This base carries a telescopic camera mast and its lift drive; 60 a year. The datum is the mast's axis, with z = 0 on top of four spacers.

- Spacers: M8 screws from below on 164 × 116 mm.
- Mast tube: 149 × 133 mm outside, 142 × 126 mm inside at the middle of its sides. Its end stands at z = 12. M4 screws enter front and rear at x = ±16, z = 18.
- Lift screw at x = −14: two 12 × 28 × 8 bearings, at z = 0 to 8 and 14 to 22.
- Motor above, at x = −14, y = −114.3: pilot 38.1 mm, four M4 on a 47.1 mm square, whose screws come from below and have flanged heads 9.4 mm across. It must slide 2.5 mm to tension the belt, which runs just below z = 0 and pulls 330 N.
- Cable duct 16 × 76 mm passes through at x = 38.5.
- A cable clip needs M4 at (49.5, −100) from below.

Loads: 600 N along the screw, 40 N·m tilting the mast.

Tube, lift screw and motor must stay square to each other, so one milled 6061 block carries all three. At 60 a year it is cut from plate, without a casting pattern.

It has two steps of 12 mm. The lower one spreads to the M8 threads and runs forward under the motor. The upper one, 141.4 × 125.6 mm, fills the tube's end and has the four M4 threads. The tilting load puts only 40 / 0.116 / 2 = 172 N on each M8 screw.

The bearing seats are bored 0.02 mm under size from both faces, with 6 mm of metal between them to take thrust. A pocket lightens the upper step and leaves a 40 mm boss, 6 mm thick round the upper bearing.

The motor's pilot hole is 40.6 mm and its screw holes 6.5 mm, which gives the 2.5 mm of belt adjustment. The duct's slot has 0.15 mm a side for adhesive.

CAD program (build123d, mm):

```python
"""Mast foot."""

from build123d import *

SIDES = (-1, 1)
PITCH = {2: 0.4, 2.5: 0.45, 3: 0.5, 4: 0.7, 5: 0.8, 6: 1, 8: 1.25}  # ISO 261 coarse threads


def corners(x, y):
    return [(i * x, j * y) for i in SIDES for j in SIDES]


BEARINGS = {"626": (6, 19, 6), "6001": (12, 28, 8), "6004": (20, 42, 12), "6804": (20, 32, 7), "6805": (25, 37, 7), "6807": (35, 47, 7), "6809": (45, 58, 7)}
PRESS = 0.02
CLIP_SCREW = 11
GLUE = 0.15
GUARD_HALF = 37
TUBES = [(149, 133), (138, 122), (127, 111), (116, 100), (105, 89)]
TUBE_WALL = 2.5
FACET_DEPTH = 1
SPINDLE_X = -14
FOOT_Z, PLATE_T, FOOT_HALF, FOOT_BOLTS = 100, 12, (92, 76), corners(82, 58)
FOOT_TOP = FOOT_Z + 2 * PLATE_T
FOOT_BEARING_ZS = (FOOT_Z, FOOT_TOP - 10)
DUCT = (16, 76)
DUCT_R = 3
DUCT_X = 38.5
CORD_CLIP_YS = (-100, 6)
FOOT_POCKET, FOOT_BOSS = (76, 100), 40  # lightens the foot
PLUG_SCREW_X, PLUG_PLAY, PLUG_LEAD_IN, SEAT_LEAD_IN = 16, (0.3, 0.2), 1, 0.5
LIFT_SPAN = 114.3
LIFT_BOLTS = corners(23.57, 23.57)
LIFT_PILOT, LIFT_SET = 38.1, 2.5  # the motor slides so far in its holes to tension the belt


def sink(d, depth):
    """A flat-bottomed hole at the current locations."""
    Cylinder(d / 2, depth, align=(Align.CENTER, Align.CENTER, Align.MAX), mode=Mode.SUBTRACT)


def tapped(size, depth):
    """A blind tapped hole at the current locations, drilled three pitches deeper than its thread."""
    sink(size, depth)
    sink(size - PITCH[size], depth + 3 * PITCH[size])


def facing(point, way, x_dir=None):
    """A place whose z points the given way."""
    return Location(Plane(point, x_dir=x_dir, z_dir=way))


def tube_faces(k, inset=0):
    """The middle of each side, with y pointing outward: rear, right, front, left."""
    return [Rot(0, 0, 90 * n) * Pos(0, TUBES[k][1 - n % 2] / 2 - inset) for n in range(4)]


def on_side(face, x, z, depth=0):
    return face * facing((x, -depth, z), (0, 1, 0), (1, 0, 0))


def plug_screws(k, z=PLATE_T / 2):
    return [on_side(face, s * PLUG_SCREW_X, z, FACET_DEPTH) for face in tube_faces(k)[::2] for s in SIDES]


def plug(k, z, nose=-1, end=None):
    """What fills the end of tube k (as far as x = end), with its four tapped holes, and a lead-in at its upper face or (nose 0) its lower."""
    w, d = (size - 2 * (TUBE_WALL + FACET_DEPTH + play) for size, play in zip(TUBES[k], PLUG_PLAY))
    with BuildPart() as filler:
        with BuildSketch():
            with Locations((-w / 2, 0)):
                RectangleRounded(w / 2 + (end or w / 2), d, 4, align=(Align.MIN, Align.CENTER))
        extrude(amount=PLATE_T)
        chamfer(filler.edges().group_by(Axis.Z)[nose], PLUG_LEAD_IN)
        with Locations(*[at * Pos(0, 0, -TUBE_WALL - PLUG_PLAY[1]) for at in plug_screws(k, z)]):
            tapped(4, 7)
    return filler.part


def lead_in(d):
    """The chamfer at the mouth of a bearing's seat, at the current locations."""
    Cone(d / 2, d / 2 + SEAT_LEAD_IN, SEAT_LEAD_IN, align=(Align.CENTER, Align.CENTER, Align.MAX), mode=Mode.SUBTRACT)


def duct_outline(grow=0):
    with BuildSketch() as outline:
        RectangleRounded(DUCT[0] + 2 * grow, DUCT[1] + 2 * grow, DUCT_R + grow)
    return outline.sketch


def clip_place(top):
    """The cable clip's place under the foot (top = False), with z pointing down."""
    return Pos(DUCT_X, CORD_CLIP_YS[top]) * Rot(180, 0, 180 * top)


w, d = FOOT_HALF
bore, width = BEARINGS["6001"][1:]
with BuildPart() as foot:
    with BuildSketch() as plan:
        Polygon((-w, d), (-w, -d), (SPINDLE_X - GUARD_HALF, -LIFT_SPAN - GUARD_HALF), (SPINDLE_X + GUARD_HALF, -LIFT_SPAN - GUARD_HALF), (w, -d), (w, d), align=None)
        fillet(plan.vertices(), 10)
    extrude(amount=PLATE_T)
    with Locations((0, 0, PLATE_T)):
        add(plug(0, PLATE_T / 2))
    with Locations(*FOOT_BOLTS):
        Hole(4)
    with BuildSketch(Plane.XY.offset(PLATE_T)):
        with Locations((SPINDLE_X, 0)):
            RectangleRounded(*FOOT_POCKET, 20)
            Circle(FOOT_BOSS / 2, mode=Mode.SUBTRACT)
    extrude(amount=PLATE_T, mode=Mode.SUBTRACT)
    extrude(duct_outline(GLUE).moved(Pos(DUCT_X, 0)), amount=2 * PLATE_T, mode=Mode.SUBTRACT)
    with Locations(clip_place(False) * Pos(CLIP_SCREW, 0)):
        sink(4, PLATE_T)
    with Locations((SPINDLE_X, 0, 2 * PLATE_T)):
        Hole(bore / 2 - 2)
        sink(bore - PRESS, FOOT_TOP - FOOT_BEARING_ZS[1])
        lead_in(bore - PRESS)
    with Locations(facing((SPINDLE_X, 0, 0), (0, 0, -1))):
        sink(bore - PRESS, width)
        lead_in(bore - PRESS)
    with Locations((SPINDLE_X, -LIFT_SPAN)):
        Hole((LIFT_PILOT + LIFT_SET) / 2)
        with Locations(*LIFT_BOLTS):
            Hole((4 + LIFT_SET) / 2)

result = foot.part
```
